- A reduction gear in a toy car's gearbox, idling on the output shaft.
- Shaft: 5.4 mm, the z axis. It turns at 200 rpm, this gear at about 770 rpm the same way.
- Driven by a nylon pinion of 9 teeth, module 0.5, on an axis 11.25 away, from z = -1.7 to 1.6. Reduction 4 to 1.
- Drives a nylon gear of 28 teeth, module 0.5, on that same axis, from z = 3.1 to 4.8.
- End stops: a fixed bearing end, 7.6 across, at z = -1.2, and the shaft's own gear at z = 5.3.
- Crown teeth of a neighbour pass below at z = -1.7.
- Stalled torque 21 N mm; greased.
- 40,000 pieces a year.

With both partners in nylon, acetal suits: it meets an unlike plastic at each mesh. The shaft is acetal too, so the bore relies on its grease. The gear is injection moulded, with both sets of teeth in one mould half.

The centre distance and module fix 36 teeth for the wheel and 17 for the pinion. The wheel is 2.5 mm thick and lies within the driving pinion's length. The pinion is 3.8 mm long and spans the whole driven gear.

At stall the pinion's tooth force is 21 / 4.25 = 4.9 N. Over 1.7 mm of shared width, with a form factor of 0.3, that makes about 19 MPa.

The bore is 5.6 mm at the wheel's back and opens to 5.73 with its draft, which leaves about 0.75 mm under the pinion's roots. The back is flat, without a hub. It runs on the bearing's end, and the gate can lie on it, 0.6 mm clear of the crown teeth. End play is 0.1 mm at each end.

CAD program (CadQuery, mm):

```python
"""Second gear."""

import math
import cadquery as cq

DRAFT = 0.6  # on moulded walls, degrees
SHAFT_D = 5.4
PRESSURE, THINNING, TIP_ROOM, ROOT_FILLET = 20, 0.05, 0.3, 0.3  # each mesh has 0.1 of backlash; tip room and root radius in modules
STAGES = [(8, 25), (9, 36), (17, 28), (9, 21)]  # pinion and wheel of each mesh, 48 to 1 in all
MODULES = [0.5, 0.5, 0.5, 0.75]
SHIFTS = [0.4, 0.4, 0.15, 0.35]  # on the pinions; each wheel takes the opposite
ADDENDA = [(0.95, 1), (0.95, 1.2), (1.05, 1.1), (1, 1.1)]  # long teeth stay in mesh when the load parts the gears by their play
FLARES = [(0, 0), (0, 0), (0, 0), (6, 14)]  # degrees by which the roots spread below the base circle: the last mesh bears 0.08 N m with 26 MPa
SHAFT_PLAY = 0.2
SECOND_Z = (-1.1, 1.4, 5.2)  # wheel from and to, top of its pinion


def lean(height, angle=DRAFT):
    return abs(height) * math.tan(math.radians(angle))


def involute(angle):
    return math.tan(angle) - angle


def half_tooth(module, teeth, shift, r):
    """Half the angle that a tooth takes at radius r."""
    alpha, pitch_r = math.radians(PRESSURE), module * teeth / 2
    thick = module * (math.pi / 2 + 2 * shift * math.tan(alpha)) - THINNING
    return thick / (2 * pitch_r) + involute(alpha) - involute(math.acos(min(1, pitch_r * math.cos(alpha) / r)))


def spur(stage, z0, z1, wheel=False, facing=0):
    """Involute gear from z0 to z1 with rounded roots; a tooth points to +x, or with facing=180 a gap to -x."""
    module, teeth, shift = MODULES[stage], STAGES[stage][wheel], SHIFTS[stage] * (-1 if wheel else 1)
    pitch_r = module * teeth / 2
    root, tip = pitch_r + module * (shift - ADDENDA[stage][not wheel] - TIP_ROOM), pitch_r + module * (shift + ADDENDA[stage][wheel])
    base = pitch_r * math.cos(math.radians(PRESSURE))
    start = base if base > root + module * ROOT_FILLET else root
    first = math.radians(facing) * (1 + 1 / teeth)

    def at(k, side, r):
        spread = max(0, start - r) * math.tan(math.radians(FLARES[stage][wheel])) / r
        a = first + 2 * math.pi * k / teeth + side * (half_tooth(module, teeth, shift, r) + spread)
        return r * math.cos(a), r * math.sin(a)

    middle = (start + tip) / 2
    outline = cq.Workplane("XY", origin=(0, 0, z0)).moveTo(*at(-1, 1, root))
    for k in range(teeth):
        outline = outline.lineTo(*at(k, -1, root))
        if start > root:
            outline = outline.lineTo(*at(k, -1, start))
        outline = (
            outline.threePointArc(at(k, -1, middle), at(k, -1, tip))
            .lineTo(*at(k, 1, tip))
            .threePointArc(at(k, 1, middle), at(k, 1, start))
        )
        if start > root:
            outline = outline.lineTo(*at(k, 1, root))
    return (
        outline.close()
        .extrude(z1 - z0)
        .edges("|Z")
        .filter(lambda e: math.hypot(e.Center().x, e.Center().y) < root + 0.001)
        .fillet(module * ROOT_FILLET)
    )


stage = 1
levels = SECOND_Z
bore = SHAFT_D + SHAFT_PLAY
facing = 180

wheel = spur(stage, levels[0], levels[1], True, facing)
pinion = spur(stage + 1, levels[1], levels[2], False, facing)

# the drafted core pin of the bore, narrowest at the wheel's end
height = levels[2] - levels[0]
pin = cq.Solid.makeCone(bore / 2, bore / 2 + lean(height), height, cq.Vector(0, 0, levels[0]), cq.Vector(0, 0, 1))

result = wheel.union(pinion).cut(cq.Workplane(obj=pin))
```
